- Spaces two horizontal plates of a lander's tower, 336 mm apart face to face; the front pair also guides the moving carriage.
- Datum: the lower plate's top face, on the post's axis.
- Lower end: an M6 stud stands 12.5 mm above the datum.
- Upper end, at 336 mm: an M6 screw reaches 11 mm down from the plate's underside.
- Carriage bushes with a 12.1 mm bore slide along the post and press sideways with up to 110 N, anywhere on its length.
- In a hoist, four posts share 850 N of tension.
- Exposed to sea water, without grease. Quantity: 48 a year.

The bush's bore fixes the diameter at 12 mm, and bright-drawn 316 bar comes at that size with a surface fit to slide on. So the outside stays as bought. The bar is faced to 336 mm in the lathe, which sets the plates parallel, and each end gets a 0.5 mm chamfer that leads the bush on.

Both ends are tapped M6 with 15 mm of full thread. That takes the 12.5 mm stud without bottoming and lets either end go up.

For the side load I assume ends that only rest: 110 × 336 / 4 = 9,240 N mm on a section of 170 mm³ gives 54 MPa, and the middle moves 0.44 mm. The plates clamp the ends, so the real figures are lower. The hoist adds 213 N a post, if it is shared evenly, which an M6 thread carries easily.

The part in OpenSCAD (millimetres):

```openscad
// Upper post.

$fn = 96;

PITCH = 1.0;        // M6 coarse thread, ISO 261
EDGE = 0.5;         // broken edges and lead-ins
DRILL_POINT = 0.3;  // height of a 118 degree point, in diameters
POST_D = 12;
POST_THREAD = 15;
UPPER_POST = 336;
eps = 0.01;

// The room of a blind tapped hole below z = 0: thread, three pitches of core, drill point.
module tapped(size, deep, pitch = PITCH) {
    core = size - pitch;
    bottom = deep + 3 * pitch;
    rotate_extrude()
        polygon([
            [0, eps],
            [0, -bottom - DRILL_POINT * core],
            [core / 2, -bottom],
            [core / 2, -deep],
            [size / 2, -deep],
            [size / 2, eps]
        ]);
}

// A round bar standing on z = 0, with both ends chamfered.
module rod(d, length) {
    rotate_extrude()
        polygon([
            [0, 0],
            [d / 2 - EDGE, 0],
            [d / 2, EDGE],
            [d / 2, length - EDGE],
            [d / 2 - EDGE, length],
            [0, length]
        ]);
}

difference() {
    rod(POST_D, UPPER_POST);
    translate([0, 0, UPPER_POST]) tapped(6, POST_THREAD);
    rotate([180, 0, 0]) tapped(6, POST_THREAD);
}
```
